Two parallel plates, 32 mm apart, form the base of a fork arm; design the left one. Measure y from the base's middle and z from its mounting face. Nine 25 mm gear axles stand 96.3 mm apart about y = 0, alternately at z = 85 (both ends) and 58.1. From the axle at y = −385.3, two more and then the cross shaft follow at 100 mm steps, 61° below horizontal toward −y; its housing has an 84 mm spigot and a 118 mm flange. Gears are 108 mm over their tips. Roller studs of 25 mm sit at y = ±253, ±325 and ±644, z = 116.9. Feet support the plate at y = ±630, z = 18; a moving deck passes at z = 148. Worst loads are 28 kN down at 644 and 23 kN up shared by 253 and 325. Guides, chain anchor, sensors and terminal box mount outside. Yearly: 200.

The wall is a flat beam full of bores, so I laser cut its outline from 10 mm plate, drill the holes and ream the bores together with the opposite wall. That lines up every axle and stud without a long boring job; only the housing's 84 mm hole is bored. The laser stays out of the holes, as it would leave their edges in 42CrMo4 too hard to ream or tap.

The front roller stands almost over its foot. The uplift behind it bends the plate between the feet by about 5.8 kNm. At the stud hole at 253 mm the net section modulus is about 24 cm³, which gives 240 MPa. S355 would leave only 1.5 against yield beside a hole under repeated load, so the plate is 42CrMo4.

The top edge is at z = 145, 3 mm under the deck. The bottom is level with the feet at the ends and drops 20 mm between them, to cover the lowered gears' tips. A leg of 64 mm radius reaches down round the cross shaft and backs the housing's whole flange.

Guides, anchor and sensors screw into threads in the plate. The axles slide into its 25 mm holes, so this wall can close the finished gear train.

The part in CadQuery (millimetres):

```python
"""Left wall, in the flat: x is the brief's y, and y is the brief's z less 268 mm. z runs from the outer face toward the gears."""

import math
import cadquery as cq

LENGTH = 1350  # of the base and of every stage, for a 1200 mm pallet
HALF = LENGTH / 2
SLOW_STROKE = 855
LIMIT_STROKE = 905
TRACK_PLAY = 0.2  # of a roller in its groove
PRESS = 0.03
DECK_UNDER = -120
GUIDE_SCREWS = 160
NIPPLE_D = 4
MODULE = 4
TEETH = 25
PITCH_R = MODULE * TEETH / 2
RACK_H = 20
RACK_SINK = 3
RACK_SEAT = DECK_UNDER + RACK_SINK
RACK_Z = RACK_SEAT - RACK_H + MODULE  # pitch line
IDLER_ANGLE = 15.588  # at this drop the rack meets every pinion in phase
LEG_ANGLE = 29  # of the gear train down to the cross shaft, from the upright
GEAR_BEARING = (25, 52, 20.6)


def toward(point, length, angle):
    return point[0] + length * math.cos(math.radians(angle)), point[1] + length * math.sin(math.radians(angle))


ROW_STEP, ROW_DROP = toward((0, 0), 2 * PITCH_R, IDLER_ANGLE)
ROW = [(k * ROW_STEP, RACK_Z - PITCH_R - k % 2 * ROW_DROP) for k in range(-4, 5)]  # five pinions, four lowered idlers
LEG_WAY = 90 - LEG_ANGLE
SHAFT = toward(ROW[0], -6 * PITCH_R, LEG_WAY)  # y and z of the cross shaft
AXLES = [toward(SHAFT, 2 * PITCH_R * k, LEG_WAY) for k in (1, 2)] + ROW  # in the order in which they are driven


def on_leg(along, across):
    return toward(toward(SHAFT, along, LEG_WAY), across, LEG_WAY - 90)


WALL_T, WALL_TOP, WALL_BOTTOM, BELLY_Z, BELLY_Y, LEG_R, WALL_FILLET = 10, -123, -250, -270, (430, 530), 64, 15
BASE_ROLLER = (25, 62, 25)
BASE_ROLLER_Z = DECK_UNDER - (BASE_ROLLER[1] + TRACK_PLAY) / 2
BASE_ROLLERS_Y, BASE_GUIDE_Y = (253, 325, 644), 485
SPACER_ACROSS = 48
SPACER_Z = -256
SPACERS = [on_leg(PITCH_R, s * SPACER_ACROSS) for s in (-1, 1)] + [(y, SPACER_Z) for y in (-193, 10, 400)]  # between the two walls: the middle of each
GEAR_NIPPLES = [on_leg(3 * PITCH_R, 0), toward(ROW[5], PITCH_R, IDLER_ANGLE)]  # each beside a mesh
FOOT_Y = 630
BLOCK_SCREW_Y = 22
BLOCK_SCREW_Z = 43
BLOCK_DOWEL = (12, 50)
TINE_CHAIN_Z = -19.5
TINE_PULLEY_R = 31.5
MID_CHAIN_Z = TINE_CHAIN_Z - 2 * TINE_PULLEY_R  # both chain pairs have a strand at this height
STAGE_PULLEY_R = 66
LOW_CHAIN_Z = MID_CHAIN_Z - 2 * STAGE_PULLEY_R
ANCHOR_Y = 570  # stop faces of the base and stage anchors
BASE_ANCHOR = dict(screw=10, screws=(-60, -20))
HOUSING = dict(spigot=84, pcd=102)
CAM = (12, 90, 5)
CAM_Y = 605
CENTRE_Y = 50
SLOW_Y, LIMIT_Y = (stroke - CAM_Y + CAM[1] / 2 for stroke in (SLOW_STROKE, LIMIT_STROKE))
BARRIER_Y = -562
ANGLE = dict(screws=28, screw_z=24)
SWITCH_ANGLE_Z, BARRIER_ANGLE_Z = -228, -246  # the barrier's bracket stands upside down
BOX_Y = 150
BOX_Z = -306
BOX_POSTS = (80, 54)
CLIP_Z = -256
LEFT_CLIPS = [on_leg(150, 38)] + [(y, CLIP_Z) for y in (-245, -120, -10, 330)]  # each holds one lead
SIDES = (-1, 1)
CLEARANCE = {2.5: 2.9, 4: 4.5, 6: 6.6, 8: 9, 10: 11, 12: 13.5, 16: 17.5}


def both(values):
    return [side * v for side in SIDES for v in values]


def circle_of(pcd, first=45, count=4):
    return [toward((0, 0), pcd / 2, first + k * 360 / count) for k in range(count)]


def guide_screws(middle):
    return both([middle - GUIDE_SCREWS / 2, middle + GUIDE_SCREWS / 2])


BLOCK_SCREWS = [(y, WALL_BOTTOM + BLOCK_SCREW_Z) for y in both([FOOT_Y - BLOCK_SCREW_Y, FOOT_Y + BLOCK_SCREW_Y])]
BLOCK_DOWELS = [(y, WALL_BOTTOM + BLOCK_SCREW_Z) for y in both([FOOT_Y])]
HOUSING_SCREWS = [(SHAFT[0] + y, SHAFT[1] + z) for y, z in circle_of(HOUSING["pcd"], LEG_WAY + 45)]
BASE_STUDS = [(y, BASE_ROLLER_Z) for y in both(BASE_ROLLERS_Y)]

side = -1

angles = [(y, SWITCH_ANGLE_Z - ANGLE["screw_z"]) for y in (CENTRE_Y, SLOW_Y, LIMIT_Y)] + [(BARRIER_Y, BARRIER_ANGLE_Z + ANGLE["screw_z"])]
sensors = [(side * y + dy, z) for y, z in angles for dy in both([ANGLE["screws"] / 2])]
guides = [(y, BASE_ROLLER_Z) for y in guide_screws(BASE_GUIDE_Y)]
box_screws = [(BOX_Y + y, BOX_Z + BOX_POSTS[1]) for y in both([BOX_POSTS[0] / 2])] if False else [(BOX_Y + y, BOX_Z + BOX_POSTS[1]) for y in both(BOX_POSTS[:1])]
anchor_screws = [(side * (ANCHOR_Y + y), LOW_CHAIN_Z) for y in BASE_ANCHOR["screws"]]

# the leg down to the cross shaft
leg = (
    cq.Workplane("XY")
    .pushPoints([on_leg(2.5 * PITCH_R, 0)])
    .slot2D(5 * PITCH_R + 2 * LEG_R, 2 * LEG_R, LEG_WAY)
    .extrude(WALL_T)
)

wall = (
    cq.Workplane("XY")
    .polyline([
        (-HALF, WALL_TOP), (-HALF, WALL_BOTTOM), (AXLES[1][0], WALL_BOTTOM), (AXLES[1][0], BELLY_Z),
        (BELLY_Y[0], BELLY_Z), (BELLY_Y[1], WALL_BOTTOM), (HALF, WALL_BOTTOM), (HALF, WALL_TOP),
    ])
    .close()
    .extrude(WALL_T)
    .union(leg)
)
wall = (
    wall.edges("|Z")
    .filter(lambda e: BELLY_Z - 1 < e.Center().y < WALL_BOTTOM + 1 and abs(e.Center().x) < HALF - 1)
    .fillet(WALL_FILLET)
)
wall = wall.edges("|Z").filter(lambda e: abs(e.Center().x) > HALF - 1).fillet(3)

# In the flat: x along the arm, y up. The left wall carries the grease nipples and the terminal box.
result = (
    wall.faces(">Z").workplane(origin=(0, 0, WALL_T))
    .pushPoints([SHAFT]).hole(HOUSING["spigot"])
    .pushPoints(AXLES).cskHole(GEAR_BEARING[0], GEAR_BEARING[0] + 1, 90)
    .pushPoints(BASE_STUDS).cskHole(BASE_ROLLER[0], BASE_ROLLER[0] + 1, 90)
    .pushPoints(guides + HOUSING_SCREWS + sensors + LEFT_CLIPS + box_screws).hole(6)
    .pushPoints(anchor_screws).hole(BASE_ANCHOR["screw"])
    .pushPoints(BLOCK_SCREWS + SPACERS).hole(CLEARANCE[10])
    .pushPoints(BLOCK_DOWELS).cskHole(BLOCK_DOWEL[0], BLOCK_DOWEL[0] + 1, 90)
    .pushPoints(GEAR_NIPPLES).cskHole(NIPPLE_D - PRESS, NIPPLE_D + 1, 90)
)
```
